- One end of a small stabilised camera turns on this part, and the camera's cables leave through it.
- Datum: the outer face of the ball bearing; distances run inward, toward the camera.
- Bearing: 8 mm bore, 3.5 mm wide. Its inner ring is 9.6 mm across, and the outer ring starts at 9.7 mm.
- Camera: a round hole of 8.06 mm from 5.5 to 8.4 mm, bonded to this part.
- Cables: two leads of 1 mm. The larger plug is 5.4 x 1.75 mm and must pass through, end first, after this part is fitted. A slit sleeve of 6.5 mm outside then goes in around the leads.
- The part is pushed in from outside. The load is a few tens of grams; the motion is 115° of slow tilting.
- 20,000 a year.

The plug sets the bore. It measures 5.7 mm across its corners, so 6.5 mm lets it through and also fits the sleeve. With 8 mm outside for the bearing, that leaves a wall of 0.75 mm. Aluminium 6061 carries the small load at that thickness and turns cleanly.

The tube reaches 8.8 mm inward, right through the camera's hole, where it is bonded. A head 0.8 mm thick stops it at the bearing. The head is 9.2 mm across, so it rests on the inner ring and can't rub on the outer one.

The part is turned, drilled and parted off in one chucking, which keeps bore and outside concentric. The inner end has a small chamfer to lead it through the bearing.

The part in FreeCAD (millimetres):

```python
"""Camera pivot."""

import FreeCAD as App
import Part
from FreeCAD import Vector

PIVOT_D = 8


def turned(profile):
    """A profile of (radius, w) revolved about the z axis."""
    points = [Vector(r, 0, w) for r, w in profile]
    face = Part.Face(Part.makePolygon(points + points[:1]))
    return face.revolve(Vector(0, 0, 0), Vector(0, 0, 1), 360)


PIVOT_L, PIVOT_HEAD_D, PIVOT_HEAD_T, PIVOT_BORE = 8.8, 9.2, 0.8, 6.5  # the plugs of both camera leads pass end first; the slit sleeve goes round the leads afterwards
PIVOT_OUTSIDE = [(PIVOT_D / 2 - 0.3, PIVOT_L), (PIVOT_D / 2, PIVOT_L - 0.5), (PIVOT_D / 2, 0), (PIVOT_HEAD_D / 2, 0), (PIVOT_HEAD_D / 2, -PIVOT_HEAD_T)]

pivot = turned([(PIVOT_BORE / 2, PIVOT_L), *PIVOT_OUTSIDE, (PIVOT_BORE / 2, -PIVOT_HEAD_T)])

result = pivot
Part.show(result)
```
